- Front wall of a bench chiller, 2,000 a year. It shows the liquid level and carries display and keys.
- Datum: mid-width, bench, and the base's front face, which it lies against.
- Base: 6 mm holes 50 left and 30 right, 44 high.
- Surrounding cover: 222 wide and 383.5 high inside, 12 mm corners. M4 screws enter both sides 9.5 back, 359 high.
- Clear level tube, 11 mm across: 86.5 left, axis 6.5 back. Levels 112.5 to 220.5 high mean 1 to 3.5 L. A stick-on lamp, 120 x 8, lights it from the left.
- Drain fitting: 16 mm hexagon with two upright flats, 82.5 right, 51 high. It must not turn with its plug.
- Display pane, 60 x 24, centred 330 high. Buttons: 82 either side at 354.5; 0 and 17.5 either side at 308.5. A glued foil bends over them.
- Board posts: 69 either side at 354.5, 30 either side at 304.

The panel has to fill the cover's end and line up with a tube, a drain and a display. I cut it from 1.5 mm DC01 by laser, which places all openings in one setting, then bend it, press the level slot's lips with a small forming tool, and powder coat it.

Without studs, the panel would have nothing to enter the base's holes and no place for an earth wire, which a metal front on a 230 V machine needs. Before coating, three M4 x 10 studs are therefore welded to its back: 50 left and 30 right, 44 high, for the base, and at mid-width, 90 high, for the earth wire. Their threads and flanges stay free of powder.

Side flanges are 20 mm wide. They take the nuts for the upper screws, and the left one carries the lamp. A 12 mm flange lies under the roof. Reliefs free the ends of the bends.

The level slot is 6 mm wide between lips that curl 3 mm inward, so no cut edge faces the user along its sides. The lips are 130 mm long and pass the outer marks by 10 mm or more. Five marks, 27 mm apart, divide the range into steps of 0.625 L.

The drain opening measures 16.8 mm across flats. The fitting's corners are 18.5 mm apart and cannot turn in it. A 13 mm notch runs from it to the lower edge.

Key holes of 14 mm give the foil room to bend and leave 3.5 mm of steel between the lower three.

The part in CadQuery (millimetres):

```python
"""Front panel. Y runs back from 0, which lies 11.5 in front of the base's front face."""

import math

import cadquery as cq

WIDTH = 225
HEIGHT = 385
SHEET = 1.5
COVER_BEND = 12
COAT_PLAY = 0.2
SIDE, ROOF = WIDTH / 2 - SHEET - COAT_PLAY, HEIGHT - SHEET - COAT_PLAY
FRONT = 10
FOOT_H = 32
SCREW_Y = 21
SCREW_HIGH = 359
FLANGE, FLANGE_Z, TOP_FLANGE = 20, (54, 367), (96, 12)
CLINCH = {4: (5.4, 7.9), 5: (6.4, 8.7)}  # shank and body of a clinch nut
STANDOFF_D = 4.2
SLOT_X, SLOT_Z, SLOT_L, SLOT_END = -86.5, 165.5, 130, 3
SLOT_W, SLOT_LIP = 6, 2 * SHEET  # the lips curl no tighter than the sheet is thick
LOW_MARK, MARK_PITCH, MARK_X, MARK_L, MARK_W = 112.5, 27, -76, 4, 0.6
MARKS = [LOW_MARK + k * MARK_PITCH for k in range(5)]  # 1 to 3.5 L
DISPLAY_Z = 330
PANE = (60, 24)
KEY_HOLE = 14
KEYS = [(-82, 24.5), (82, 24.5), (-17.5, -21.5), (0, -21.5), (17.5, -21.5)]  # from the display's middle
DISPLAY_POSTS = [(-69, 24.5), (69, 24.5), (-30, -26), (30, -26)]
DRAIN_X, DRAIN_Z, DRAIN_NOTCH = 82.5, 51, 13
DRAIN_HEX = 16
PANEL_STUDS, FRONT_EARTH = [(-50, 44), (30, 44)], (0, 90)
STUD_D, STUD_L, STUD_FLANGE = 4, 10, (5.5, 1)  # the flange enters the base's 6 mm holes


def rounded_opening(x, z, width, height, radius):
    """A cutter through the front sheet, with rounded corners."""
    return (
        cq.Workplane("XZ", origin=(x, FRONT, z))
        .rect(width, height)
        .extrude(-SHEET)
        .edges("|Y")
        .fillet(radius)
    )


def end_panel():
    """A panel that fills the cover's section, with a flange at each side for the upper screws and one under the roof."""
    (low, high), (half, reach) = FLANGE_Z, TOP_FLANGE
    sheet = (
        cq.Workplane("XZ", origin=(0, FRONT, 0))
        .moveTo(0, (FOOT_H + ROOF) / 2)
        .rect(2 * SIDE, ROOF - FOOT_H)
        .extrude(-SHEET)
        .edges("|Y and >Z")
        .fillet(COVER_BEND)
        .pushPoints([(-SIDE, (low + high) / 2), (SIDE, (low + high) / 2)])
        .rect(6 * SHEET, high - low + 2 * SHEET)  # bend reliefs
        .cutBlind(-SHEET)
        .pushPoints([(0, ROOF)])
        .rect(2 * (half + SHEET), 6 * SHEET)  # two more just under the roof
        .cutBlind(-SHEET)
    )
    side_flanges = (
        cq.Workplane("XY", origin=(0, FRONT, low))
        .box(2 * SIDE, FLANGE, high - low, centered=(True, False, False))
        .edges("|Z and <Y")
        .fillet(2 * SHEET)
        .faces("|Z or >Y")
        .shell(-SHEET)
    )
    top_flange = (
        cq.Workplane("XY", origin=(0, FRONT, high))
        .box(2 * half, reach, ROOF - high, centered=(True, False, False))
        .edges("|X and <Y and >Z")
        .fillet(2 * SHEET)
        .faces("|X or >Y or <Z")
        .shell(-SHEET)
    )
    screws = (
        cq.Workplane("YZ", origin=(-WIDTH / 2, SCREW_Y, SCREW_HIGH))
        .circle(CLINCH[4][0] / 2)
        .extrude(WIDTH)
    )
    return sheet.union(side_flanges).union(top_flange).cut(screws)


panel = end_panel()

panel = panel.cut(
    rounded_opening(SLOT_X, SLOT_Z, SLOT_W + 2 * SLOT_LIP, SLOT_L + 2 * SLOT_END, SLOT_END)
)

drain_corner = (DRAIN_HEX / 2 + 0.4) / math.cos(math.radians(30))
drain = (
    cq.Workplane("XZ", origin=(DRAIN_X, FRONT, DRAIN_Z))
    .polyline(
        [
            (drain_corner * math.cos(math.radians(a)), drain_corner * math.sin(math.radians(a)))
            for a in range(30, 390, 60)
        ]
    )
    .close()  # keeps the fitting from turning
    .extrude(-SHEET)
)
notch = (
    cq.Workplane("XZ", origin=(DRAIN_X, FRONT, DRAIN_Z / 2))
    .rect(DRAIN_NOTCH, DRAIN_Z)
    .extrude(-SHEET)
)
panel = panel.cut(drain.union(notch))

display = cq.Workplane("XZ", origin=(0, FRONT, DISPLAY_Z))
panel = (
    panel.cut(rounded_opening(0, DISPLAY_Z, PANE[0] + 0.6, PANE[1] + 0.6, 2))
    .cut(display.pushPoints(KEYS).circle(KEY_HOLE / 2).extrude(-SHEET))
    .cut(display.pushPoints(DISPLAY_POSTS).circle(STANDOFF_D / 2).extrude(-SHEET))
)

# the slot's lips curl in toward the sight tube
lips = (
    cq.Workplane("XY", origin=(SLOT_X, FRONT + SLOT_LIP, SLOT_Z - SLOT_L / 2))
    .rarray(SLOT_W + 2 * SLOT_LIP, 1, 2, 1)
    .circle(SLOT_LIP)
    .circle(SLOT_LIP - SHEET)
    .extrude(SLOT_L)
    .intersect(
        cq.Workplane("XY", origin=(SLOT_X, FRONT, SLOT_Z))
        .box(SLOT_W + 2 * SLOT_LIP, SLOT_LIP, SLOT_L, centered=(True, False, True))
    )
)
panel = panel.union(lips)

marks = (
    cq.Workplane("XZ", origin=(0, FRONT, 0))
    .pushPoints([(MARK_X, z) for z in MARKS])
    .rect(MARK_L, MARK_W)
    .extrude(-0.3)
)
panel = panel.cut(marks)

# weld studs on the back, for the base and the earth wire
studs = cq.Workplane("XZ", origin=(0, FRONT + SHEET, 0)).pushPoints([*PANEL_STUDS, FRONT_EARTH])
panel = (
    panel.union(studs.circle(STUD_FLANGE[0] / 2).extrude(-STUD_FLANGE[1]))
    .union(studs.circle(STUD_D / 2).extrude(-STUD_L))
)

result = panel
```
